Two hydraulic buffers catch a runaway carriage, one at each end of a steel beam, and each needs a mount on the beam's side wall. That makes 240 a year. The buffer has an M33 × 1.5 body, clamped between two lock rings of 42 mm outside diameter. Its axis runs along the beam, 28 mm out from the wall and 19 mm above the beam's underside. It pushes along that axis with up to 12.9 kN. The wall is flat from 12 to 88 mm above the underside. Keep clear of three things: the machine frame, 15 mm below the underside; a 4 mm cable along the wall, centred 3.5 mm out from it and 2 mm above the underside; and a thin plate that passes overhead, 25 to 28 mm out, with its lower edge 50 mm up. Indoor use.

The push acts 28 mm from the wall, so the root has to take 12.9 kN × 28 mm = 361 N m. I use an eye cut from 20 mm S355 plate and welded on edge along 45 mm of the flat wall, from 12 to 57 mm up. That root sees 361 000 / (45 × 20² / 6) = 120 MPa in bending. The push also lies 15.5 mm below the root's middle and twists it with 200 N m, about 44 MPa in shear. Together that is about 142 MPa, under half of yield.

The laser cuts the outline, and the eye is then milled to 33.5 mm so the threaded body passes through and the rings do the clamping. A 24 mm outer radius gives the 42 mm rings a full seat.

Straight edges run from the root to the eye. The lower one slopes past the cable with 3 mm to spare, and the eye stays 10 mm above the frame. The upper one passes 3.6 mm below the moving plate.

The model, in CadQuery:

```python
"""Stop bracket. An eye for a buffer, welded to the beam's side wall.
The buffer's axis is the model's z axis; x points away from the wall, and y up.
STOP_X counts from the beam's middle, STOP_Z and STOP_ROOT_ZS from the machine frame, 15 below the beam's underside."""

import math
import cadquery as cq

BEAM_W = 300
BEAM_R = 12
PAD_T = 15
STOP_X, STOP_Z = 178, 34  # the buffers' axis
STOP_T = 20
STOP_R = 24
STOP_BORE = 33.5
STOP_ROOT_ZS = (PAD_T + BEAM_R, 72)

wall = BEAM_W / 2 - STOP_X
low, high = ((wall, z - STOP_Z) for z in STOP_ROOT_ZS)
angles = (math.atan2(y, x) + way * math.acos(STOP_R / math.hypot(x, y)) for (x, y), way in ((low, 1), (high, -1)))
under, over = ((STOP_R * math.cos(a), STOP_R * math.sin(a)) for a in angles)

bracket = (
    cq.Workplane("XY")
    .moveTo(*under)
    .threePointArc((STOP_R, 0), over)
    .lineTo(*high)
    .lineTo(*low)
    .close()
    .moveTo(0, 0)
    .circle(STOP_BORE / 2)
    .extrude(STOP_T)
)

result = bracket
```
